This housing carries two roller feeds, for wire and sleeve, above a moving carriage. Datum: deck top, front left corner; x right, y back, z up. The carriage lies at z -58.

From below: M4 at 3.5/18, 5/78, 106.5/51.5; 3 mm dowels at 5/5, 105/78.
Motors under the deck, shafts up: 29/27.95 and 74/47.9; 42.3 square, 34 long, pilot 22, M3 on 31 square. Their sockets stand 5 proud, at the left motor's back and the right one's front, and a plug adds 3. Leads leave the housing at the back.
On the deck: lever pivots M4 at 56.5/46.5, 104/63.5; levers sweep 0.05 above it. Posts with 4 mm spigots at 46.5/36, 66/36, 92/56. Needle blocks: M4 at 9/29.5, 12/66, 30/66; dowels at 3.5/39, 14.5/27, 3.5/66, 40/66. Bar: M4 at 104.5/28, 104.5/44.
Along x: cylinder nose M8, y 15.5, z 7.5, shoulder at x 72, 39 N; M3 spring anchor, y 4, z 7.5, nuts at x 97 and 107, 16 N.
Along y: M4 adjuster, x 90, z 7, threaded near y 80. The sleeve lever's handle stops on the left end of its lug, at x 83.5.

200 a year.

Needles, rollers and levers must keep their places to a few hundredths, so deck, walls and lugs are one piece. I mill it from solid 6061-T6. At 200 a year a casting would need a tool, and every seat would still be machined.

The body is 110 x 83 x 58, including an 8 mm deck. From below, a 93 x 70 room takes both motors, with just under 1 mm beside the left one. The walls are 5 to 10 thick; the thicker ones take the M4 threads from the carriage. An opening 18 wide and 12 high at the back lets the leads out.

The levers sweep 0.05 above the deck, so the motor screws sit in counterbores 5.5 deep, which leaves 2.5 mm under their heads. Three lugs rise from the deck for cylinder, spring anchor and adjuster. The cylinder's lug is 4 thick, so that its nose nut fits on the thread behind. Dowel and spigot holes are reamed, and the deck's holes are cut in one holding. The motors' pilots set the rollers' places, so their bores are 22.03, which leaves a 22 pilot 0.015 either way. In bores of 22.2 a roller could lie 0.1 off its place, which is too much.

The model, in build123d:

```python
"""Head housing."""

import math
from build123d import *

UP = (0, 0, 1)
DOWN = (0, 0, -1)
RIGHT = (1, 0, 0)
BACK = (0, 1, 0)
ORIGIN = (0, 0, 0)
CUT = Mode.SUBTRACT


def square(centre, a, b=None):
    """The four corners of a hole pattern."""
    return [(centre[0] + i * a / 2, centre[1] + j * (b or a) / 2) for i in (-1, 1) for j in (-1, 1)]


def tan(angle):
    return math.tan(math.radians(angle))


PITCH = {2.5: 0.45, 3: 0.5, 4: 0.7, 5: 0.8}
CLEAR = {2.5: 2.9, 3: 3.4, 4: 4.5, 5: 5.5}
COUNTERBORE = {2.5: 5.5, 3: 6, 4: 8}
LEAD_IN = 0.3
DOWEL_D = 3
DOWEL_IN = 4
TIGHT, SNUG = -0.02, 0.03  # on a reamed hole: the pin is pressed in, or slides in
ROD_Z = 25
BUSH_H = 11
CARRIAGE_T = 10
CARRIAGE = (17, 84, ROD_Z + BUSH_H)
TABLE = CARRIAGE[2] + CARRIAGE_T  # the carriage's top
WIRE_Y = 131
LANE_PITCH = 20
WIRE_D, SLEEVE_D = 0.6, 1.2  # the job that it is set up for: the wire over its enamel, in sleeve of 0.8 bore
SLEEVE_Y = WIRE_Y + LANE_PITCH
HEAD_L, HEAD_W, HEAD_H, DECK_T = 110, 83, 58, 8
HEAD = (145, 95, TABLE + HEAD_H)
HEAD_ROOM = (7, 100), (5, 75)
HEAD_SCREWS, HEAD_DOWELS = [(3.5, 18), (5, 78), (106.5, 51.5)], [(5, 5), (105, 78)]  # a key reaches the screws from below, past the carriage's guide rods
WIRE_LANE = WIRE_Y - HEAD[1]
SLEEVE_LANE = SLEEVE_Y - HEAD[1]
TYRE_D = 15
TYRE_SWELL = 0.25  # on its radius, once it is stretched on
WIRE_ROLLER, SLEEVE_ROLLER = (29, WIRE_LANE - (TYRE_D + WIRE_D) / 2 - TYRE_SWELL), (74, SLEEVE_LANE - (TYRE_D + SLEEVE_D) / 2)
ROLLERS = [WIRE_ROLLER, SLEEVE_ROLLER]
MOTOR_PATTERN = 31
MOTOR_PILOT = 22
MOTOR_SCREWS = [p for centre in ROLLERS for p in square(centre, MOTOR_PATTERN)]
MOTOR_SUNK = 5.5
WIRE_PIVOT, SLEEVE_PIVOT = (56.5, 46.5), (104, 63.5)
POSTS = [(46.5, WIRE_LANE), (66, WIRE_LANE), (92, SLEEVE_LANE)]
POST_H = 13.5
SPIGOT_D = 4
GUIDE_SCREW = (9, 29.5)
GUIDE_DOWELS = [(3.5, 39), (14.5, 27)]
HOLDER_SCREWS = [(12, 66), (30, 66)]
HOLDER_DOWELS = [(3.5, 66), (40, 66)]
PINCH_LUG = (68, 72)
PINCH_Y = 15.5
PINCH_Z = 7.5
ANCHOR_LUG = (97, 107)
SPRING_Y = 4
ADJUSTER_X = 90
ADJUSTER_Z = 7
ADJUSTER_LUG = (83.5, 107)
PEN_NOSE = 8
BAR = (242, WIRE_Y, HEAD[2])
BAR_SCREWS = [(7.5, -8), (7.5, 8)]
HOLES = []  # the hole table of the piece that is being built


def across_z(z):
    return Plane.XY.offset(z)


def on_z(points, z, origin=ORIGIN):
    return [(x - origin[0], y - origin[1], z) for x, y in points]


def shifted(points, by):
    return [(p[0] + by[0], p[1] + by[1]) for p in points]


def rectangle(xs, ys, r=0):
    return [(xs[0], ys[0], r), (xs[1], ys[0], r), (xs[1], ys[1], r), (xs[0], ys[1], r)]


def outline(plane, corners):
    """A sketch through corners (u, v) or (u, v, radius)."""
    with BuildSketch(plane, mode=Mode.PRIVATE) as sketch:
        Polygon(*[c[:2] for c in corners], align=None)
        for u, v, radius in (c for c in corners if len(c) > 2 and c[2]):
            fillet(sketch.vertices().sort_by_distance((u, v, 0))[0], radius)
    return sketch.sketch


def prism(plane, corners, length, mode=Mode.ADD):
    extrude(outline(plane, corners), length, dir=plane.z_dir, mode=mode)


def block(xs, ys, zs, r=0, mode=Mode.ADD):
    prism(across_z(zs[0]), rectangle(xs, ys, r), zs[1] - zs[0], mode)


def boss(at, way, d, length, mode=Mode.ADD):
    with BuildSketch(Plane(at, z_dir=way), mode=Mode.PRIVATE) as sketch:
        Circle(d / 2)
    extrude(sketch.sketch, length, mode=mode)


def turned(profile, at=ORIGIN, way=UP, mode=Mode.ADD):
    """Revolves (radius, height) corners about way."""
    side = Plane(at, z_dir=way).x_dir
    revolve(outline(Plane(at, x_dir=side, z_dir=side.cross(Vector(way))), profile), Axis(at, way), mode=mode)


def sink(kind, at, out, d, depth, point=False, mouth=0, **more):
    """One hole from the face at "at", which looks toward out."""
    HOLES.append(dict(kind=kind, at=tuple(at), out=tuple(out), d=d, depth=depth, blind=point, mouth=mouth, **more))
    top = [(d / 2, -mouth), (d / 2 + mouth, 0)] if mouth else [(d / 2, 0)]
    turned([(0, 0), (0, -depth - point * d / 2 / tan(59)), (d / 2, -depth), *top], at, out, CUT)


def drill(spots, out, d, depth, blind=False, mouth=0):
    for at in spots:
        sink("drill", at, out, d, depth, blind, mouth)


def ream(spots, out, d, depth):
    for at in spots:
        sink("ream", at, out, d, depth, mouth=LEAD_IN)


def pin_hole(spots, out, fit, depth=DOWEL_IN, d=DOWEL_D):
    """A blind reamed hole; a pressed pin bottoms where the reamer stops, a sliding one has 0.5 to spare."""
    pilot = d / 2 - 0.05
    for at in spots:
        sink("ream", at, out, d + fit, depth, mouth=LEAD_IN, bottomed=True)
        turned([(0, 0), (0, -depth - 1 - pilot / tan(59)), (pilot, -depth - 1), (pilot, 0)], at, out, CUT)


def tap(spots, out, size, depth, blind=True):
    """A thread at its major diameter; a blind one is drilled three pitches deeper."""
    for at in spots:
        sink("tap", at, out, round(size - PITCH[size], 2), depth + 3 * PITCH[size] * blind, blind, size=size, thread=depth)
        boss(at, -Vector(out), size, depth, CUT)


def counterbore(spots, out, size, sunk, depth):
    drill(spots, out, CLEAR[size], depth)
    for at in spots:
        sink("flat", at, out, COUNTERBORE[size], sunk)


notch_x = WIRE_ROLLER[0] + MOTOR_PATTERN / 2
with BuildPart() as p:
    block((0, HEAD_L), (0, HEAD_W), (-HEAD_H, 0), 3)
    block(*HEAD_ROOM, (-HEAD_H, -DECK_T), 8, CUT)
    block((42, 60), (HEAD_ROOM[1][1], HEAD_W), (-HEAD_H, 12 - HEAD_H), mode=CUT)  # way for the motor leads
    block(PINCH_LUG, (PINCH_Y - 6.5, PINCH_Y + 6.5), (0, POST_H))
    block(ANCHOR_LUG, (0, 8), (0, POST_H))
    block(ADJUSTER_LUG, (HEAD_W - 6, HEAD_W), (0, ADJUSTER_Z + 4))
    prism(across_z(-2.5), [(notch_x - 5, -1), (notch_x + 5, -1), (notch_x + 5, 18, 4.5), (notch_x - 5, 18, 4.5)], 2.5, CUT)
    for centre in on_z(ROLLERS, 0):
        boss(centre, DOWN, MOTOR_PILOT + SNUG, DECK_T, CUT)  # bored to fit: the pilots set the rollers' places
    counterbore(on_z(MOTOR_SCREWS, 0), UP, 3, MOTOR_SUNK, DECK_T)
    ream(on_z(POSTS, 0), UP, SPIGOT_D, DECK_T)
    tap(on_z([WIRE_PIVOT, GUIDE_SCREW, *HOLDER_SCREWS], 0), UP, 4, DECK_T, blind=False)
    tap(on_z([SLEEVE_PIVOT], 0) + on_z(shifted(BAR_SCREWS, BAR), 0, HEAD), UP, 4, 8)
    tap(on_z(HEAD_SCREWS, -HEAD_H), DOWN, 4, 8)
    pin_hole(on_z(HEAD_DOWELS, -HEAD_H), DOWN, SNUG, DOWEL_IN + 0.5)
    pin_hole(on_z(GUIDE_DOWELS + HOLDER_DOWELS, 0), UP, TIGHT)
    drill([(PINCH_LUG[1], PINCH_Y, PINCH_Z)], RIGHT, PEN_NOSE + 0.1, PINCH_LUG[1] - PINCH_LUG[0])
    drill([(ANCHOR_LUG[1], SPRING_Y, PINCH_Z)], RIGHT, CLEAR[3], ANCHOR_LUG[1] - ANCHOR_LUG[0])
    tap([(ADJUSTER_X, HEAD_W, ADJUSTER_Z)], BACK, 4, 6, blind=False)

result = p.part
```
